This is one of two crossing arms of hand pliers that strip optical fibre. Datum: pivot centre, x towards the handles, jaws shut, mating face at z = 0, this arm below it.

- Turns on a 5.988 to 5.993 mm journal with 0.02 mm play at most; the pin ends at z = −2.2 and must stay inside the arm.
- Forms, with the opposite jaw, round holes of 1.0 mm at x = −21.3 and 0.14 mm at x = −15.
- Seats a coil, 8 mm outside and 6.2 mm inside, at (12.4, −3.5); its axis runs along y at z = 0, and it is 6.5 to 9.5 mm long: 7 mm with the jaws latched, 2.5° from shut, and longest when they are wide open, 12° further.
- Carries a 2.5 mm rivet shank at (27.3, −0.4) and a 5.03 mm post spigot at (37.6, 0.5), which takes 810 N.
- Its handle lies inside a grip 16.8 mm wide at the mouth, starting at (46, −13), heading −13°, bending down at 750 mm radius, 92 mm long.
- Hand load 300 N, 100 mm out.
- 50,000 a year.

The edges must stay sharp and the mating face flat, at a volume that pays for a die. I blank the arm from 2.8 mm C45 strip, harden it to about 52 HRC, grind both faces down to 2.5 mm and blacken it. That thickness covers the pin's end with 0.3 mm to spare.

The bore is 6 H6, so play stays between 0.007 and 0.020 mm. Each notch is an 80° V with a half-round seat at its foot. The wall slopes back 1.7 mm through the thickness, so only a thin edge cuts.

The coil sits in a window on a tongue 2.5 mm long and 3.6 mm wide at the foot, which fits inside the coil. A lobe beside the handle carries the 2.6 mm rivet hole and the 5 mm post hole. The post hole is ground for a press fit and chamfered 0.3 mm to lead the spigot in.

The tang is 13 mm wide. Where it leaves the lobe, bending is about 300 × 55 / 70 mm³ = 240 MPa. Two 3.5 mm holes let the grip key itself on.

The part in FreeCAD (millimetres):

```python
"""Rear arm."""

import math
import FreeCAD as App
import Part
from FreeCAD import Vector

ARM_T = 2.5
EDGE_R = 0.35  # die roll on the outer face; no wider than die and face grinding leave it
OPENING = 12
TANG_W = 13
TANG_KINK = 5  # inside the grip's mouth, where the tang starts to follow the grip
KEY_D, KEY_AT = 3.5, (25, 60)  # holes that key a grip to its tang
TIP_X, LAND_Y, CHEEK_Y = -26.4, 1, 2.5
JACKET, COATING = (-21.3, 1.0), (-15, 0.14)  # place and diameter of the round hole that the shut seats form
NOTCH_ANGLE, BEVEL_RUN = 80, 1.7  # of the V that leads into each seat
WHEEL_CLEAR = 0.02  # the tip of the V's wheel stays off the seat, which is broached instead of spark-eroded
EDGE_STOCK, WHEEL_Y = 0.3, 4.3  # left on the blank's land, and where the form runs out
BORE = 6
BORE_CHAMFER = 0.1  # leads the pin in
SPRING_X = 12.4
SPRING_L = 7
WINDOW_IN, WINDOW_OUT, WINDOW_BOW, WINDOW_R = 7.6, 17, 0.6, 1
TONGUE_W, TONGUE_TIP, TONGUE_H, TONGUE_R = 3.6, 3.2, 2.5, 1  # a tongue reaches past the closed turns at each end of the coil
LATCH_AT = (27.3, -0.4)
RIVET_HOLE = 2.6
POST_HOLE = 5
POST_SINK = 0.3
POST_AT = (37.6, 0.5)
STRAIGHT = ((46, -13), -13, 750)
GRIP_L = 83.5  # to the centre of the round end


def frame(x, y, angle):
    """A frame at (x, y), turned by angle in the mating plane."""
    return App.Placement(Vector(x, y, 0), App.Rotation(Vector(0, 0, 1), angle))


def spot(place, x, y):
    """The point (x, y) of a placed frame."""
    point = place.multVec(Vector(x, y, 0))
    return point.x, point.y


def on_grip(grip, s):
    """The frame on a grip's middle line, s from its mouth."""
    mouth, heading, radius = grip
    return frame(*mouth, heading) * frame(0, -radius, -math.degrees(s / radius)) * frame(0, radius, 0)


def tang(grip):
    """Corners (x, y, radius) of a tang: out along its -y edge and back along the other."""
    lead, edges = 2, []
    start, end = on_grip(grip, TANG_KINK + lead), on_grip(grip, GRIP_L)
    for y in (-TANG_W / 2, TANG_W / 2):
        radius = grip[2] + y
        reach = radius * math.tan((GRIP_L - TANG_KINK - lead) / grip[2] / 2)
        edges.append([(*spot(start, -lead, y), 20), (*spot(start, reach, y), radius), (*spot(end, TANG_W / 2, y), TANG_W / 2 - 0.5)])
    return edges[0] + edges[1][::-1]


def mirrored(corners):
    return [(x, -y, *rest) for x, y, *rest in reversed(corners)]


def window():
    """Corners of a spring window with seat and tongue at its +y end. Its far end lines up with the other arm's seat when the jaws are open."""
    seat, foot, top = SPRING_L / 2, TONGUE_W / 2, TONGUE_TIP / 2
    tongue = [(SPRING_X + x, y, TONGUE_R) for x, y in ((foot, seat), (top, seat - TONGUE_H), (-top, seat - TONGUE_H), (-foot, seat))]
    near = [(WINDOW_OUT, seat, WINDOW_R), *tongue, (WINDOW_IN, seat, WINDOW_R)]
    far = [(WINDOW_IN, -seat, 1.5), (WINDOW_OUT, -seat, 1.2)]
    bow = [(WINDOW_OUT + WINDOW_BOW, 0, 12)]
    return [
        (*spot(frame(0, 0, -turn), x, y), r)
        for corners, turn in ((near, 0), (far, OPENING), (bow, OPENING / 2))
        for x, y, r in corners
    ]


def notch(x, hole, top):
    """A V in the opposite jaw's mating face, drawn up to y = top; its tip lies in the seat. Mirrored for this arm."""
    half = math.radians(NOTCH_ANGLE / 2)
    root = WHEEL_CLEAR - hole / 2
    mouth = (top - root) * math.tan(half)
    return [(x - mouth, top), (x, root), (x + mouth, top)]


JAW = [(-7.4, 9.3, 6), (-9.7, CHEEK_Y, 2.5), (-13.4, CHEEK_Y, 1), (-14.4, LAND_Y + EDGE_STOCK, 1), (TIP_X, LAND_Y + EDGE_STOCK, 0.6), (TIP_X, -1.8, 1.2), (-11.5, -9.6, 70)]
REAR_OUTLINE = [*mirrored(JAW), *tang(STRAIGHT), (41.3, -5.4, 4), (42.6, 5, 4.5), (24, 5, 4), (17.5, 13.5, 4)]
FORM_WHEEL = [(TIP_X - 1, WHEEL_Y), (TIP_X - 1, LAND_Y), *notch(*JACKET, LAND_Y), *notch(*COATING, LAND_Y)[:2], notch(*COATING, WHEEL_Y)[2]]


def rounded(corners):
    """A face from corners (x, y, radius)."""
    points = [Vector(x, y, 0) for x, y, _ in corners]
    arcs = []
    for i, (_, _, radius) in enumerate(corners):
        corner = points[i]
        back = (points[i - 1] - corner).normalize()
        ahead = (points[(i + 1) % len(points)] - corner).normalize()
        inward = (back + ahead).normalize()
        half = back.getAngle(ahead) / 2
        reach = radius / math.tan(half)
        middle = corner + inward * (radius / math.sin(half) - radius)
        arcs.append((corner + back * reach, middle, corner + ahead * reach))
    edges = []
    for i, arc in enumerate(arcs):
        edges.append(Part.Arc(*arc).toShape())
        edges.append(Part.LineSegment(arc[2], arcs[(i + 1) % len(arcs)][0]).toShape())
    return Part.Face(Part.Wire(edges))


def seat_profile(x, hole):
    """A half-round seat, open towards the land."""
    r = hole / 2
    left, right = Vector(x - r, 0, 0), Vector(x + r, 0, 0)
    arc = Part.Arc(left, Vector(x, r, 0), right).toShape()
    sides = Part.makePolygon([right, Vector(x + r, -LAND_Y, 0), Vector(x - r, -LAND_Y, 0), left])
    return Part.Face(Part.Wire([arc, *sides.Edges]))


def key_holes(grip):
    return [spot(on_grip(grip, s), 0, 0) for s in KEY_AT]


def drill(at, diameter, sink=0):
    """A drill through the plate, with a 90 degree countersink in the mating face."""
    top, down = Vector(*at, 0), Vector(0, 0, -1)
    tool = Part.makeCylinder(diameter / 2, ARM_T, top, down)
    if sink:
        tool = tool.fuse(Part.makeCone(diameter / 2 + sink, diameter / 2, sink, top, down))
    return tool


# The plate with its window, die roll and key holes, on the -z side of the mating plane
thickness = Vector(0, 0, -ARM_T)
plate = rounded(REAR_OUTLINE).extrude(thickness).cut(rounded(mirrored(window())).extrude(thickness))
outer_face = min(plate.Faces, key=lambda f: f.CenterOfMass.z)
plate = plate.makeFillet(EDGE_R, outer_face.Edges)
for at in key_holes(STRAIGHT):
    plate = plate.cut(drill(at, KEY_D))

# The pivot bore and the bevelled notches: two Vs, each with a half-round seat at its foot
part = plate.cut(drill((0, 0), BORE, BORE_CHAMFER))
wheel = [Vector(x, y, 0) for x, y in mirrored(FORM_WHEEL)]
profiles = [Part.Face(Part.makePolygon(wheel + wheel[:1]))]
for x, hole in (JACKET, COATING):
    profiles.append(seat_profile(x, hole))
for profile in profiles:
    part = part.cut(profile.extrude(Vector(0, BEVEL_RUN, -ARM_T)))

result = part.cut(drill(LATCH_AT, RIVET_HOLE)).cut(drill(POST_AT, POST_HOLE, POST_SINK))
Part.show(result)
```
